Fixed foot of a welding robot; it carries the swivel reducer and takes in the supply lines. Datum: swivel axis at floor level, x forward, y left, mm.

- Floor plate: M20 at (±250, ±200) and (±145, ±240); 12 mm pins at (225, -250) and (-225, 250).
- Reducer: face at z 235, spigot 340; nine M16 from below on radius 140, at -30, 0, 30° and repeated every 120°; 8 mm pin at (-140, 0). Old grease leaves through its face at radius 145, 60°, and goes straight out to an M8 plug. Its case turns above z 247.
- Cable tube: 100 outside, on the axis.
- Connector plate: 280 x 204 at x -438, centred at z 105, M6 along its edges. Lines pass inward through a 150 x 115 grommet, hoses sideways through a 90 x 60 one.
- Earth lug: M8 on the front wall inside the connector box, at (-248, 100), z 105.
- Gauge for the swivel's zero: 6 mm pin from the left at (0, 205), z 229.
- Stop pawl: 20 mm pivot at (-385, 0), seat z 228; swings 23° each way onto M12 buffers, 65 kN each.
- Loads: 7.8 kN m about the axis, 25 kN m tilting.
- Spatter, dripping water.
- 1,500 a year.

Reducer seat, line entry and stop posts all belong to one fixed body, so I cast them as one. At 1,500 a year a pattern and a single core cost less than welding and straightening a box. Ductile iron takes the stop's blows.

The foot is 570 mm square, which puts the anchors outside the hollow drum. Tilting over its edge, 25 kN m loads the worst M20 with about 14 kN. The deck is 35 mm thick at the screws, and each M16 must hold 7,800 / 0.14 / 9 = 6.2 kN by friction. The drum's wall is about 16 mm, with four posts at the corners.

The connector box is part of the casting, open to the rear for its plate. Each buffer post has a root of about 70 x 46 mm: 65 kN × 38 mm gives 100 MPa there. Milling from below and above finishes foot, reducer seat and pivot seat. The foot's and crown's rims get 1 mm chamfers.

The part in build123d (millimetres):

```python
"""Base."""

import math
from collections import namedtuple
from functools import cache
from build123d import *

UP, DOWN, LEFT, RIGHT, FRONT, BACK = (0, 0, 1), (0, 0, -1), (0, 1, 0), (0, -1, 0), (1, 0, 0), (-1, 0, 0)


def polar(r, angle):
    return r * math.cos(math.radians(angle)), r * math.sin(math.radians(angle))


def ring(r, count, start=0):
    return tuple(polar(r, start + 360 * k / count) for k in range(count))


def clusters(r, count, pitch, start=0):
    """Three groups of holes, which lie between the three crankshafts of a cycloidal reducer."""
    return tuple(polar(r, start + third + pitch * (k - (count - 1) / 2)) for third in (0, 120, 240) for k in range(count))


def corners(dx, dy, x=0, y=0):
    return (x + dx, y + dy), (x - dx, y + dy), (x - dx, y - dy), (x + dx, y - dy)


LEAD = 0.6  # lead-in chamfer of bores, pilots and shaft ends
EDGE_BREAK = 1  # round the milled faces of the base
STOCK = 3  # machining stock on castings
DRAFT = 1.5
OVER_SIZE = 0.06  # a pilot's seat is too large to ream, and is milled so much wider for the mill's scatter
PITCH = {3: 0.5, 4: 0.7, 5: 0.8, 6: 1, 8: 1.25, 10: 1.5, 12: 1.75, 16: 2, 20: 2.5, 36: 3}  # M36 is a fine thread
TAP_DRILL = {3: 2.5, 4: 3.3, 5: 4.2, 6: 5, 8: 6.8, 10: 8.5, 12: 10.2, 16: 14, 20: 17.5, 36: 33}
CLEAR = {3: 3.4, 4: 4.5, 5: 5.5, 6: 6.6, 8: 9, 10: 11, 12: 13.5, 16: 17.5, 20: 22}
PIN = 8
PIN_SHANK = 11
MASTERING_HOLE = 6
Lug = namedtuple("Lug", "m wide t barrel long")
EARTH_LUG = Lug(8, 16, 2, 8, 28)
Reducer = namedtuple("Reducer", "ratio torque flange pilot carrier bore length case_z flange_z case_holes case_m out_holes out_m through bearing dowel way")
S_GEAR = Reducer(35.6, (3100, 7800), 440, 382, 340, 138, 133, (12, 130), (50, 85), ring(207, 16, 11.25), 12, clusters(140, 3, 30), 16, False,
                 (314, 364, 24), (-140, 0), polar(145, 60))
Post = namedtuple("Post", "outline foot high level")
BUFFER_H = 30
BUFFER_STUD = 18
FOOT, FOOT_WAIST, FOOT_T = 285, 262, 30
ANCHORS, DOWELS = corners(250, 200) + corners(145, 240), ((225, 250), (-225, -250))
DECK_Z, S_GEAR_Z, BASE_TOP = 200, 235, 240
BOX_X, BOX_W, BOX_H, HOSE_WINDOW_X = -FOOT - 153, 280, 210, -345
BOX_DEEP, EARTH_Y, HARNESS_WINDOW_Z = 190, 100, 107.5
WINDOWS = {"Harness": (150, 115, 25), "Hose": (90, 60, 22)}  # width, height, corner
PANEL_SCREWS = corners(129, 92) + ((0, 92), (0, -92), (-129, 0))
WATER_SCREWS = ((129, 35), (129, -35))
TUBE_D = 100
PAWL_X = -385
PAWL_Z = 228
PAWL_HALF = 22
PAWL_SWING = 23
PIVOT_D = 20
PIVOT_SUNK = 4.1


def facing(way, x=0, y=0, z=0):
    """The plane through a point that looks that way; its own x is +X, or +Y if it looks along X."""
    return Plane(origin=(x, y, z), x_dir=LEFT if way[0] else FRONT, z_dir=way)


def outline(points):
    with BuildSketch() as sketch:
        Polygon(*[p[:2] for p in points], align=None)
        for x, y, size in (p for p in points if len(p) == 3):
            corner = sketch.vertices().sort_by_distance((x, y, 0))[0]
            fillet(corner, size) if size > 0 else chamfer(corner, -size)
    face = sketch.face()
    return face if face.normal_at().Z > 0 else -face


def oblong(x0, x1, y0, y1, r=0):
    return outline([(x, y, r) if r else (x, y) for x, y in ((x0, y0), (x1, y0), (x1, y1), (x0, y1))])


def window(w, h, r, more=0):
    return oblong(-w / 2 - more, w / 2 + more, -h / 2 - more, h / 2 + more, r + more)


def disc(r, x=0, y=0):
    return Face(Wire.make_circle(r, Plane((x, y, 0))))


def drafted(face, plane, ahead, behind=0, edge=0, angle=DRAFT):
    """A block that tapers away from a plane, to one side or both, with its far edges rounded."""
    with BuildPart() as block:
        extrude(face, ahead, taper=angle)
        if behind:
            extrude(-face, behind, taper=angle)
        if edge:
            levels = block.edges().group_by(Axis.Z)
            fillet(levels[-1] + (levels[0] if behind else []), edge)
    return plane * block.part


def turned(profile, plane=Plane.XY, mode=Mode.ADD):
    revolve(plane * (Plane.XZ * outline(profile)), Axis(plane.origin, plane.z_dir), mode=mode)


def prism(face, plane, start, end, mode=Mode.ADD):
    extrude(plane.offset(start) * face, end - start, dir=plane.z_dir, mode=mode)


def blend(part, radius):
    """Fillets the inside corners that the last feature made."""
    fillet(part.edges(Select.NEW), radius)


def sink(profile, plane, points):
    cutter = Solid.revolve(Plane.XZ * outline(profile), 360, Axis.Z)
    add([plane * Pos(x, y) * cutter for x, y in points], mode=Mode.SUBTRACT)


def holes(plane, points, d, depth, above=0):
    sink([(0, above), (0, -depth), (d / 2, -depth), (d / 2, above)], plane, points)


def seat(plane, d, depth, points=((0, 0),)):
    """A flat-bottomed bore with a lead-in."""
    sink([(0, 0), (0, -depth), (d / 2, -depth), (d / 2, -LEAD), (d / 2 + LEAD, 0)], plane, points)


def pilot_seat(plane, d, depth, points=((0, 0),)):
    seat(plane, d + OVER_SIZE, depth, points)


def blind(plane, points, d, depth, drill, deeper, tip=140):
    end = depth + deeper
    point = drill / 2 * math.tan(math.radians(90 - tip / 2))
    sink([(0, 0), (0, -end - point), (drill / 2, -end), (drill / 2, -depth), (d / 2, -depth), (d / 2, 0)], plane, points)


def tapped(plane, points, m, depth):
    blind(plane, points, m, depth, TAP_DRILL[m], 2 * PITCH[m])


def reamed(plane, points, d, depth):
    blind(plane, points, d, depth, d - (0.2 if d <= 13 else 0.5), 1.5)


def port(plane, points, depth):
    """A drilled way for grease or water, tapped M8 at its mouth."""
    blind(plane, points, 8, 7, TAP_DRILL[8], depth - 7)


def dowel_hole(plane, at):
    reamed(plane, [at], PIN, PIN_SHANK + 1)


def mastering_hole(way, x, y, z):
    """Both links of a joint have one; at the joint's zero the two lie side by side and take the pins of one gauge."""
    reamed(facing(way, x, y, z), [(0, 0)], MASTERING_HOLE, 11)


def radial(r, angle, z):
    return Plane(origin=(*polar(r, angle), z), x_dir=UP, z_dir=(*polar(1, angle), 0))


def add_post(post):
    a, b, c = map(Vector, post.outline[:3])
    anticlockwise = post.outline[::1 if (b - a).cross(c - b).Z > 0 else -1]
    add(drafted(outline([(*corner, 8) for corner in anticlockwise]), post.foot, post.high, edge=2.5))


def buffer_seat(post):
    a, b, c = (post.foot.from_local_coords(corner) for corner in post.outline[:3])
    up, slope = post.foot.z_dir, math.tan(math.radians(DRAFT))
    out = (b - a).cross((b - a).cross(c - b)).normalized()
    return Plane(origin=(a + b) / 2 + (up - out * slope) * post.level, x_dir=b - a, z_dir=out + up * slope)


def buffer_holes(*posts):
    for post in posts:
        tapped(buffer_seat(post), [(0, 0)], 12, BUFFER_STUD + 4)


def skim(plane, face, high=12):
    """Takes the stock off a face of a casting."""
    prism(face, plane, 0, high, Mode.SUBTRACT)


def flipped(points):
    """A hole pattern as seen from the other side."""
    return [(x, -y) for x, y in points]


BOX_FACE = Plane(origin=(BOX_X, 0, BOX_H / 2), x_dir=RIGHT, z_dir=BACK)
EARTH_FACE = facing(BACK, BOX_X + BOX_DEEP, EARTH_Y, BOX_H / 2)
HARNESS_WINDOW, HOSE_WINDOW = facing(FRONT, BOX_X + BOX_DEEP, 0, HARNESS_WINDOW_Z), facing(LEFT, HOSE_WINDOW_X, -BOX_W / 2, BOX_H / 2)
PAWL_SEAT, S_OUTLET = facing(UP, PAWL_X, 0, PAWL_Z), radial(205, 60, S_GEAR_Z - 7)
S_POSTS = [Post([(x, side * (PAWL_HALF + BUFFER_H + y)) for x, y in ((28, -1), (98, -1), (98, 45), (28, 45))],
                Plane(origin=(PAWL_X, 0, BOX_H), x_dir=polar(1, side * PAWL_SWING), z_dir=UP), 68, 38) for side in (1, -1)]


@cache
def base_room():
    with BuildPart() as room:
        turned([(0, -STOCK), (230, -STOCK), (214, 190, 10), (176, DECK_Z + 4, 5), (170, DECK_Z - STOCK), (110, DECK_Z - STOCK),
                (104, DECK_Z + 2, 4), (46, DECK_Z + 2), (46, BASE_TOP + STOCK), (0, BASE_TOP + STOCK)])
        rear = facing(FRONT, BOX_X, 0, BOX_H / 2)
        prism(oblong(-118, 118, -81, 81, 12), rear, 0, 24)
        prism(oblong(-129, 129, -92, 92, 12), rear, 22, BOX_DEEP)
        prism(window(*WINDOWS["Harness"]), HARNESS_WINDOW, -10, 70)
        prism(window(*WINDOWS["Hose"]), HOSE_WINDOW, -10, 40)
    return room.part


@cache
def base_skin():
    eighth = [(FOOT_WAIST, 85, 30), (FOOT, 115, 20), (FOOT, 240, 20)]
    quarter = eighth + [(y, x, r) for x, y, r in eighth[::-1]]
    half = quarter + [(-x, y, r) for x, y, r in quarter[::-1]]
    floor = facing(UP, z=-STOCK)
    with BuildPart() as skin:
        turned([(0, -STOCK), (246, -STOCK), (229, 216, 10), (205, 218, 5), (204, BASE_TOP + STOCK), (0, BASE_TOP + STOCK)], Plane.XY.rotated((0, 0, 180)))
        add([Rot(0, 0, a) * drafted(oblong(190, 278, -24, 24, 21), floor, 200, edge=8, angle=3) for a in (45, 135, 225, 315)])
        blend(skin, 12)
        add(drafted(outline(half + [(x, -y, r) for x, y, r in half[::-1]]), floor, FOOT_T + 2 + STOCK, edge=4))
        blend(skin, 8)
        add(drafted(oblong(BOX_X - 30, -150, -BOX_W / 2 - 4, BOX_W / 2 + 4, 12), floor, BOX_H + STOCK, edge=4, angle=1))
        blend(skin, 5)
        split(bisect_by=facing(FRONT, BOX_X))
        add(drafted(oblong(-35, 78, -134, 134, 12), facing(UP, PAWL_X, 0, BOX_H), 12, edge=3))
        add(drafted(disc(PAWL_HALF + 2), facing(UP, PAWL_X, 0, BOX_H), PAWL_Z + STOCK - BOX_H))
        for post in S_POSTS:
            add_post(post)
    return skin.part


@cache
def make_base():
    with BuildPart() as base:
        add(base_skin())
        add(base_room(), mode=Mode.SUBTRACT)
        split(bisect_by=Plane.XY)
        top, deck = facing(UP, z=BASE_TOP), facing(UP, z=S_GEAR_Z)
        skim(top, disc(220))
        sole, crown = (base.faces().filter_by(Plane.XY).sort_by_distance((0, 0, z))[0] for z in (-BASE_TOP, BASE_TOP))
        rims = sole.outer_wire(), sole.inner_wires().sort_by(SortBy.LENGTH)[-1], crown.outer_wire()
        chamfer([edge for rim in rims for edge in rim.edges()], EDGE_BREAK)
        pilot_seat(top, S_GEAR.carrier, BASE_TOP - S_GEAR_Z)
        seat(deck, TUBE_D, 40)
        holes(facing(DOWN, z=DECK_Z), flipped(S_GEAR.out_holes), 27, 0, above=4)
        holes(deck, S_GEAR.out_holes, CLEAR[S_GEAR.out_m], 40)
        holes(facing(UP, z=FOOT_T), ANCHORS, 40, 0, above=4)
        holes(facing(DOWN), ANCHORS, 22, FOOT_T)
        holes(facing(DOWN), DOWELS, 12, FOOT_T + 4)
        tapped(BOX_FACE, PANEL_SCREWS + WATER_SCREWS, 6, 13)
        tapped(EARTH_FACE, [(0, 0)], EARTH_LUG.m, 14)
        dowel_hole(deck, S_GEAR.dowel)
        holes(deck, [S_GEAR.way], CLEAR[8], 12)
        port(S_OUTLET, [(0, 0)], 60)
        skim(PAWL_SEAT, disc(PAWL_HALF + 3))
        seat(PAWL_SEAT, PIVOT_D, PIVOT_SUNK)
        holes(PAWL_SEAT, [(0, 0)], 16, 35)
        buffer_holes(*S_POSTS)
        mastering_hole(LEFT, 0, 205, 229)
    return base.part


result = make_base()
```
